Design the left cover over the track of a small robot. It keeps thrown mud off the deck and hands off the moving track, and dealers take it off often. 300 a year.

Coordinates: x rearwards, z from ground, y from the track's middle. The track is 100 mm wide, and its tread passes at z = 306 on top. The hull's wall is at y = 66 on the inner side, with fittings up to z = 229.

**Hull studs:** x = −190, −110, 0 and 170, at z = 250; neck 7 mm, head 12, with a 2.4 mm gap under the head.
**Outer posts:** M4 threads at (−133, 148) and (162, 176), their ends 64 mm out from the track's middle.
**End caps:** each takes three M3 screws, one on top at x = −174 or 158, and one in each side at x = −214 or 198, z = 302.

Whole machine: at most 370 mm high. Mud, stones, sun.

A cover this size would need a costly mould, so I cut it by laser from 2 mm 5052 sheet, which bends well and resists weather. Four bends form a tunnel: inner wall, sloped shoulder, top, sloped shoulder and outer skirt.

It is 132 mm wide and tops out at 329 mm, leaving 21 mm over the tread and 14 beside the track. The 20 mm shoulders stiffen the top. The inner wall ends at z = 238, above the hull's fittings, while the skirt reaches down to 111.5 mm and covers the upper running gear.

Keyholes fit the four studs: 13.2 mm openings with 7.6 mm slots. The fender goes on, slides 10 mm forwards, and two screws through 5.5 mm holes in the skirt lock it. The caps' six holes are 4.2 mm, for pressed-in M3 nuts. Three slanted slots pierce the skirt. Edges on skirt and inner wall are broken by 0.3 mm for the hands that lift it.

The model, in CadQuery:

```python
"""Left fender."""

import math
import cadquery as cq

BEND_R = 2
EDGE_BREAK = 0.3  # on the cut edges of hull and fenders, which are too large to tumble: their blanks are brushed on both faces before bending
FENDER_T, FENDER_HALF, FENDER_TOP, FENDER_CHAMFER, FENDER_FOOT = 2, 66, 329, 20, 238
FENDER_KNEE = FENDER_TOP - FENDER_CHAMFER
FENDER_TOP_ENDS, FENDER_KNEE_ENDS, FENDER_WALL_ENDS = (-182, 166), (-217, 201), (-244, 226)
FENDER_STUDS = [(x, 250) for x in (-190, -110, 0, 170)]  # the inner wall hangs on them by keyholes, so the fender comes off with the hull shut
STUD_NECK = 7
STUD_HEAD = 12
KEYHOLE_SLIDE = 10
SKIRT = [(-308.5, 245), (-229.5, 111.5), (229.5, 111.5), (307, 240)]
SKIRT_RADII = (23, 18, 18, 23)
SKIRT_REAR_TOP = (205, 301)
SKIRT_SLOTS = [(-128, 214, 64), (-83, 217, 52), (-38, 219.5, 40)]  # middle of the top end, height
SLOT_W, SLOT_LEAN = 10.5, 30
SKIRT_SCREWS = [(-133, 148), (162, 176)]
CLINCH = {3: (4.2, 6.3, 1.5), 4: (5.4, 7.9, 2)}  # self-clinching nuts: hole, outside, height
END_CAP_XS = (-166, 150)
END_CAP_SCREW, END_CAP_TOP_SCREW = (48, 302), 8  # all four caps are alike, with a screw in each leg
SIDES = (-1, 1)


def polar(r, angle, about=(0, 0)):
    return about[0] + r * math.cos(math.radians(angle)), about[1] + r * math.sin(math.radians(angle))


def heading(a, b):
    return math.degrees(math.atan2(b[1] - a[1], b[0] - a[0]))


def rounded(corners, y):
    """An upright sheet from corners (x, z) or (x, z, radius), with its +y face at y."""
    sheet = cq.Workplane("XZ", origin=(0, y, 0)).polyline([c[:2] for c in corners]).close().extrude(FENDER_T)
    for corner in corners:
        if corner[2:]:
            x, z, radius = corner
            sheet = sheet.edges(cq.selectors.NearestToPointSelector((x, y - FENDER_T / 2, z))).fillet(radius)
    return sheet


def fender_line():
    """The fender's outside across the track (y, z), from the foot of one wall over the top to the other."""
    top = FENDER_HALF - FENDER_CHAMFER
    return [(FENDER_HALF, FENDER_FOOT), (FENDER_HALF, FENDER_KNEE), (top, FENDER_TOP), (-top, FENDER_TOP), (-FENDER_HALF, FENDER_KNEE), (-FENDER_HALF, FENDER_FOOT)]


FENDER_SETBACK = (BEND_R + FENDER_T) * math.tan(math.pi / 8)  # from a corner to the start of its bend
WALL_TOP = FENDER_KNEE - FENDER_SETBACK
END_CAP_SCREWS = [(x + way * END_CAP_SCREW[0], END_CAP_SCREW[1]) for x, way in zip(END_CAP_XS, SIDES)]


def fender_sheet(edge_break=0):
    """The right one; the ends of its top lie in the caps."""
    line, (front, rear), (wall_front, wall_rear) = fender_line(), FENDER_KNEE_ENDS, FENDER_WALL_ENDS
    ends = [None, FENDER_KNEE_ENDS, FENDER_TOP_ENDS, FENDER_TOP_ENDS, FENDER_KNEE_ENDS]

    # the skirt
    skirt = rounded([(front, WALL_TOP), *[(*p, r) for p, r in zip(SKIRT, SKIRT_RADII)], SKIRT_REAR_TOP, (rear, WALL_TOP)], FENDER_HALF)
    for x, z, height in SKIRT_SLOTS:
        foot = x + height * math.tan(math.radians(SLOT_LEAN))
        skirt = skirt.cut(rounded([(x - SLOT_W / 2, z, 2), (foot - SLOT_W / 2, z - height, 2), (foot + SLOT_W / 2 - 1, z - height + 2, 2), (x + SLOT_W / 2, z, 2)], FENDER_HALF))

    # the wall against the hull
    wall = (
        rounded([(front, WALL_TOP), (wall_front, 290, 12), (wall_front, FENDER_FOOT, 3), (wall_rear, FENDER_FOOT, 3), (wall_rear, 290, 12), (rear, WALL_TOP)], FENDER_T - FENDER_HALF)
        .pushPoints([(x - KEYHOLE_SLIDE, z) for x, z in FENDER_STUDS])
        .circle(STUD_HEAD / 2 + 0.6)
        .cutBlind(FENDER_T)
        .pushPoints([(x - KEYHOLE_SLIDE / 2 + 0.5, z) for x, z in FENDER_STUDS])
        .slot2D(KEYHOLE_SLIDE + 1 + STUD_NECK + 0.6, STUD_NECK + 0.6)
        .cutBlind(FENDER_T)
    )

    fender = skirt.union(wall)
    if edge_break:
        fender = fender.faces("|Y").edges().filter(lambda e: e.Center().z < WALL_TOP - 1).chamfer(edge_break)

    # screw holes
    fender = fender.cut(cq.Workplane("XZ").pushPoints(SKIRT_SCREWS).circle(2.75).extrude(2 * FENDER_HALF, both=True))
    fender = fender.cut(cq.Workplane("XZ").pushPoints(END_CAP_SCREWS).circle(CLINCH[3][0] / 2).extrude(2 * FENDER_HALF, both=True))

    for k in (1, 2, 3):  # chamfers and top
        way, width = heading(line[k], line[k + 1]), math.dist(line[k], line[k + 1]) - FENDER_SETBACK
        plane = cq.Plane(origin=(0, *line[k]), xDir=(1, 0, 0), normal=(0, *polar(1, way + 90)))
        fender = fender.union(
            cq.Workplane(plane)
            .polyline([(ends[k][0], FENDER_SETBACK), (ends[k][1], FENDER_SETBACK), (ends[k + 1][1], width), (ends[k + 1][0], width)])
            .close()
            .extrude(FENDER_T)
        )

    for k in (1, 2, 3, 4):  # bends
        before = heading(line[k - 1], line[k])
        centre = polar(BEND_R + FENDER_T, before + 90, polar(-FENDER_SETBACK, before, line[k]))
        inner, outer = [[polar(r, before + turn, centre) for turn in (-90, -67.5, -45)] for r in (BEND_R, BEND_R + FENDER_T)]
        fender = fender.union(
            cq.Workplane("YZ", origin=(ends[k][0], 0, 0))
            .moveTo(*inner[0])
            .lineTo(*outer[0])
            .threePointArc(outer[1], outer[2])
            .lineTo(*inner[2])
            .threePointArc(inner[1], inner[0])
            .close()
            .extrude(ends[k][1] - ends[k][0])
        )

    return fender.cut(
        cq.Workplane("XY", origin=(0, 0, FENDER_TOP))
        .pushPoints([(x + way * END_CAP_TOP_SCREW, 0) for x, way in zip(END_CAP_XS, SIDES)])
        .circle(CLINCH[3][0] / 2)
        .extrude(-FENDER_T)
    )


def make_right_fender():
    return fender_sheet(EDGE_BREAK)


result = make_right_fender().mirror("XZ")
```
